On AC, a relay's magnet loses its pull twice a cycle and the armature chatters. This piece is a shorted turn round part of the pole, so that some flux always lags behind the rest. The pole's head is 9.5 mm across, with a slot 2.4 mm wide and 1.7 mm deep right across it, centred 1.1 mm off the axis. The turn must enclose the larger side.

The pole's seating face stands 0.3 mm above its rim. Lips 0.2 mm thick are closed over the piece from that rim, so its top has to stay 0.5 mm below the face. Round the pole's larger side there is room out to 9 mm from the axis. It sits on a coil that may near 130 °C. 300,000 are needed yearly.

The induced current does the work, so the turn needs low resistance and no joint. I blank it whole from copper strip, with the window pierced first.

The slot is 1.7 mm deep and the top has to lie 0.5 mm down, which gives 1.2 mm of thickness. The straight bar is 2.3 mm wide and nearly fills the slot. The rest follows the pole as an arc with 0.1 mm of clearance.

That arc is a band 1.9 mm wide, so the smallest section is 1.9 x 1.2 = 2.3 mm². It is also wider than the strip is thick, which keeps the piercing punch and the web sound. The outer radius comes to 6.75 mm, well inside the room.

The piece is flat and needs no bending. It drops into the slot from above and the lips hold it there.

The model, in OpenSCAD:

```openscad
// Shading ring. A shorted turn round the larger part of the pole, here on the -X side: it keeps the armature from chattering.

$fn = 96;

SLIP = 0.1;  // clearance between the arc and the pole
POLE_D = 9.5;
RING_AT = 1.1;
RING_W = 2.3;
RING_BAND = 1.9;
RING_T = 1.2;

// Disc of radius r, cut off flat at x
module cut_disc(r, x) {
    difference() {
        circle(r = r);
        translate([x, -POLE_D]) square([POLE_D, 2 * POLE_D]);
    }
}

module opening() {
    cut_disc(POLE_D / 2 + SLIP, RING_AT - RING_W / 2);
}

module ring() {
    linear_extrude(height = RING_T)
        difference() {
            cut_disc(POLE_D / 2 + SLIP + RING_BAND, RING_AT + RING_W / 2);
            opening();
        }
}

ring();
```
